- The fixed journal of an ankle hinge in a walking aid: an M5 bolt clamps it between a foot plate and a 10 mm washer, and a link swings on it.
- The link carries a flanged bronze bush with a 7 mm bore, which closes by 0.03 when pressed in.
- Link and flange together are 5.44 mm thick and must stay free when the bolt is tight.
- Load across the hinge: about 190 N at worst.
- Motion: up to 30 degrees each way, once a stride, without regular oiling.
- Sweat and dust from the floor.
- Eight a year.

The bolt has to be tight while the link stays loose, so the sleeve takes the clamping and is a little longer than what turns on it: 5.64 mm against 5.44, which leaves 0.1 mm at each end.

The sleeve can't take all that an M5 bolt can give. Its wall is 0.91 mm, and the chamfered end stands on only 9.3 mm² round the foot plate's 5.3 mm hole. At the usual 5.5 N·m the bolt pulls with about 5.5 kN, or 590 MPa there, and 303 yields at about 240: the sleeve would shorten and swell, and the link could bind. So tighten the bolt to 2 N·m beyond what it takes to run the nut down. That gives about 2 kN, which is 215 MPa at that end and 120 in the full wall behind it, and friction at 0.15 still holds 300 N against the hinge's 190.

Its outside is 6.92 mm. The pressed bush measures 6.97, so the running clearance is 0.05 mm, enough to turn freely without a rattle that an angle sensor would notice. The bore is 5.1 mm, a close fit on the M5 bolt, so the hinge stays centred.

Pressure is low: 190 N over 7 × 5.4 mm is 5 MPa, easy for bronze on steel. I turn the sleeve from 303 stainless, which cuts cleanly and stands sweat. One end has a 0.3 mm chamfer that leads it into the bush.

CAD program (FreeCAD, mm):

```python
"""Pivot sleeve."""

import FreeCAD as App
import Part
from FreeCAD import Vector

PLATE = 3.04
BUSH_BORE = 7
BUSH_FLANGE = 2.4
END_PLAY = 0.1
LEAD_IN = 0.3
SLEEVE_D, SLEEVE_BORE = BUSH_BORE - 0.08, 5.1  # the bush closes by 0.03 when it is pressed in
SLEEVE_L = BUSH_FLANGE + PLATE + 2 * END_PLAY

sleeve = Part.makeCylinder(SLEEVE_D / 2, SLEEVE_L)
top_edges = [e for e in sleeve.Edges if abs(e.CenterOfMass.z - SLEEVE_L) < 1e-4]
sleeve = sleeve.makeChamfer(LEAD_IN, top_edges)
sleeve = sleeve.cut(Part.makeCylinder(SLEEVE_BORE / 2, SLEEVE_L + 2, Vector(0, 0, -1)))

result = sleeve
Part.show(result)
```
